Design the outer half of the cover on a robot's right arm. Datum: the shoulder axis and the plane where the outer and inner halves meet; positions are given as (down, back).

- The inner half's outline is 104 mm wide at the shoulder and 76 mm at the elbow, 220 mm down. From there the forearm runs 25 degrees forward for 204 mm.
- A 6 mm metal spine lies in the middle of the arm, with screws at (28, 36), (28, -36), (140, 1), (240, -13) and (375, -72).
- The hand's tang, 22 × 14 mm where it enters at the wrist and 6 mm thick inside, has its screw at (392, -80).
- Screws are 3.5 mm tapping screws and enter from the inner side.
- A round cap, 32 mm across, snaps over the shoulder axis with barbed fingers that need a 24 mm socket, 5 mm deep.
- The spine carries the arm's 0.95 kg; this part takes knocks.
- Painted; 300 a year.

The screws enter from the inner side, so this half carries blind bosses and the inner half the screw heads. Bosses and a snap socket behind a curved skin call for injection moulding; a formed sheet could not have them. ABS is tough and takes paint well.

The skin is 2.5 mm thick and leans 1.5 degrees from the parting plane. Six bosses, 7 mm across with 2.8 mm holes, end 3 mm short of that plane, so they land on the 6 mm spine and tang and clamp them. Their walls are 2.1 mm at the mouth, but the draft thickens them to about 2.4 to 2.5 mm at the skin. That is as thick as the 2.5 mm skin itself, where 1.5 mm is the usual limit, so sink marks must be expected, and filled and sanded before painting.

At the shoulder a recess 32.6 mm across takes the cap, with the 24 mm socket in its floor for the fingers to catch behind. The wrist is closed by an end wall with a notch for the tang, 0.2 mm clear. The notch's sides lean 4 degrees, so the two mould halves can shut on each other without scuffing.

The part in build123d (millimetres):

```python
"""Right arm outer: x down from the shoulder axis, y forward, z outward from the plane where the halves meet.

It is modelled as the left arm's, with y back as in the brief's positions, and mirrored at the end.
"""

import math
from bisect import bisect
from functools import cache
from itertools import accumulate
from build123d import *

def tan(degrees):
    return math.tan(math.radians(degrees))


SIDES = (1, -1)  # a section's curve leaves the parting plane at its start, and returns to it at its end
MOULDED = 2.5  # wall of the mouldings
SHUT_OFF = 4  # lean of the faces on which a mould's cavity shuts on its core
ARM_ROWS = [(-52, -33, 33, -20, 11), (-28, -44, 44, -22, 16), (-12, -51, 51, -22, 19), (5, -52, 52, -22, 21), (40, -52, 52, -22, 25), (80, -49, 51, -22, 28), (140, -44, 46, -21, 27),
            (190, -40, 38, -21, 23), (220, -44, 32, -21, 21), (260, -58, 18, -21, 21), (330, -87, -15, -22, 22), (435, -133, -67, -23, 23)]  # widths fore and aft
ARM_FULLNESS = (2.8, 4.5)
ELBOW, FOREARM, FOREARM_ANGLE = 220, 204, 25
WRIST = Location((ELBOW, 0, 0), (0, 0, -FOREARM_ANGLE)) * Location((FOREARM, 0, 0))
SPINE_T = 6
ARM_SCREWS = [(28, 36), (28, -36), (140, 1), (240, -13), (375, -72)]
CAP_D = 32
CAP_SOCKET = 24
CAP_SEAT = 17.5
CAP_GRIP = 5
TANG = (22, 14)
TANG_SCREW = 14
TANG_PLAY = 0.2
SHELL_SCREWS = [*ARM_SCREWS, tuple((WRIST * Pos(-TANG_SCREW, 0)).position)[:2]]


def section(x, y0, y1, z0, z1, n, slope, side):
    """The outline across X at x, widest at z = 0. n: 2 an ellipse, 6 nearly square, above and below. Both halves lean in by slope, the draft."""
    y, half, edges = (y0 + y1) / 2, (y1 - y0) / 2, []
    for high, power in zip((z1, z0), n):
        lean = min(slope * abs(high), 0.6 * half)
        turns = [k * math.pi / 400 for k in range(401)]
        rise = [abs(math.sin(t)) ** (2 / power) if 0 < k < 400 else 0 for k, t in enumerate(turns)]
        fine = [Vector(x, y + (half - lean * r) * math.copysign(abs(math.cos(t)) ** (2 / power), math.cos(t)), high * r) for t, r in zip(turns, rise)]
        run = [0, *accumulate((b - a).length for a, b in zip(fine, fine[1:]))]
        spots = [(bisect(run, s := run[-1] * k / 12) - 1, s) for k in range(1, 12)]
        points = [fine[0], *(fine[i] + (fine[i + 1] - fine[i]) * ((s - run[i]) / (run[i + 1] - run[i])) for i, s in spots), fine[-1]]
        ways = [Vector(0, -lean, way * high).normalized() * (run[-1] / 12) for way in SIDES]
        edges.append(Edge.make_spline(points, ways, parameters=list(range(13)), scale=False))
    return Wire([edges[side < 0], Edge.make_line((x, y0, 0), (x, y1, 0))] if side else edges)


def domed(row, depth):
    """Rows that close an end over depth."""
    x, y0, y1, z0, z1, *n = row
    y = (y0 + y1) / 2
    return [(x + depth * (1 - math.sqrt(1 - f * f)), y + (y0 - y) * f, y + (y1 - y) * f, z0 * f, z1 * f, *n) for f in (0.12, 0.2, 0.3, 0.4, 0.5, 0.6, 0.7, 0.8, 0.87, 0.93, 0.97, 0.99, 1)]


def evened(rows, count):
    """Rows at even steps, on curves through the given ones that never overshoot them."""
    steps = [math.hypot(b[0] - a[0], max(abs(v - u) for u, v in zip(a[1:5], b[1:5]))) for a, b in zip(rows, rows[1:])]
    rates = [[(v - u) / h for u, v in zip(a, b)] for a, b, h in zip(rows, rows[1:], steps)]
    slopes = [rates[0], *([2 * p * q / (p + q) if p * q > 0 else 0 for p, q in zip(a, b)] for a, b in zip(rates, rates[1:])), rates[-1]]
    out = []
    for i in range(count):
        s, k = i * sum(steps) / (count - 1), 0
        while k < len(steps) - 1 and s > steps[k]:
            s, k = s - steps[k], k + 1
        t, h = s / steps[k], steps[k]
        out.append([(1 + 2 * t) * (1 - t) ** 2 * a + t * (1 - t) ** 2 * h * p + t * t * (3 - 2 * t) * b + t * t * (t - 1) * h * q for a, b, p, q in zip(rows[k], rows[k + 1], slopes[k], slopes[k + 1])])
    return out


def body(rows, count, wall=0.0, side=0, start=0, end=0, draft=1.5):
    """A smooth solid along X through rows (x, y0, y1, z0, z1, n above, n below), wall inside them. start, end: depth of a dome there. side: only the half above or below z = 0."""
    def slope(some, k, i):
        a, b = some[max(k - 1, 0)], some[min(k + 1, len(some) - 1)]
        return (b[i] - a[i]) / (b[0] - a[0])

    rows = [(r[0], *(r[i] + wall * math.hypot(1, slope(rows, k, i)) * (1 if i % 2 else -1) for i in range(1, 5)), *r[5:]) for k, r in enumerate(rows)]
    if start:
        rows = domed((rows[0][0] + wall, *rows[0][1:]), start - wall) + rows[1:]
    if end:
        rows = rows[:-1] + domed((rows[-1][0] - wall, *rows[-1][1:]), wall - end)[::-1]
    rows = evened(rows, count)
    steep = [min(math.hypot(1, max(abs(slope(rows, k, 1)), abs(slope(rows, k, 2)))), 4) for k in range(len(rows))]
    return Solid.make_loft([section(*r[:5], r[5:], tan(draft) * s, side) for r, s in zip(rows, steep)])


def post(at, z0, z1, d, draft=0.0):
    """A round post from z0, where it is d across, to z1; it widens by draft on the way."""
    plane = Plane((*at, z0), (1, 0, 0), (0, 0, 1 if z1 > z0 else -1))
    high = abs(z1 - z0)
    return Solid.make_cone(d / 2, d / 2 + high * tan(draft), high, plane) if draft else Solid.make_cylinder(d / 2, high, plane)


def moulding(skin, room, inside=(), outside=()):
    """A shell: its skin less its room, with bosses and ribs inside, less the recesses and holes that open outward."""
    with BuildPart() as shell:
        add(skin)
        add(room, mode=Mode.SUBTRACT)
        for feature in inside:
            add(feature)
        for feature in outside:
            add(feature, mode=Mode.SUBTRACT)
    return shell.part


@cache
def arm_form(wall, side):
    """Half of the left arm, down to the wrist."""
    with BuildPart() as arm:
        add(body([(*r, *ARM_FULLNESS) for r in ARM_ROWS], 38, wall, side, start=12))
        split(bisect_by=Plane(WRIST * Location((-wall, 0, 0)) * Plane((0, 0, 0), (0, 1, 0), (1, 0, side * tan(1.5))).location), keep=Keep.BOTTOM)
    return arm.part


def wrist_notch():
    """Lets the hand's tang through the wrist's end wall; drafted from the parting both ways."""
    high = TANG[1] / 2 + TANG_PLAY
    with BuildPart() as notch:
        with BuildSketch():
            Rectangle(16, TANG[0] + 2 * (TANG_PLAY + high * tan(SHUT_OFF)))
        extrude(amount=high, both=True, taper=SHUT_OFF)
    return WRIST * notch.part


def arm_outer_features():
    clip = arm_form(MOULDED / 2, 1)
    bosses = [(post(p, SPINE_T / 2, 40, 7, 0.6) & clip).cut(post(p, SPINE_T / 2 - 0.5, 40, 2.8, -0.55)) for p in SHELL_SCREWS]
    seat = (post((0, 0), CAP_SEAT - MOULDED, 40, CAP_D + 5, 1) & clip).fuse(post((0, 0), CAP_SEAT - CAP_GRIP, CAP_SEAT - 1, CAP_SOCKET + 4, 1))
    recess = post((0, 0), CAP_SEAT, 40, CAP_D + 0.6, 1).fuse(post((0, 0), CAP_SEAT - CAP_GRIP, CAP_SEAT, CAP_SOCKET, 0.6))  # for the shoulder cap
    return arm_form(0, 1), arm_form(MOULDED, 1).fuse(wrist_notch()), [*bosses, seat], [recess]


@cache
def make_left_arm_outer():
    return moulding(*arm_outer_features())


part = make_left_arm_outer()
about = Plane.XZ

with BuildPart() as other:
    add(part)
    mirror(about=about, mode=Mode.REPLACE)

result = other.part
```
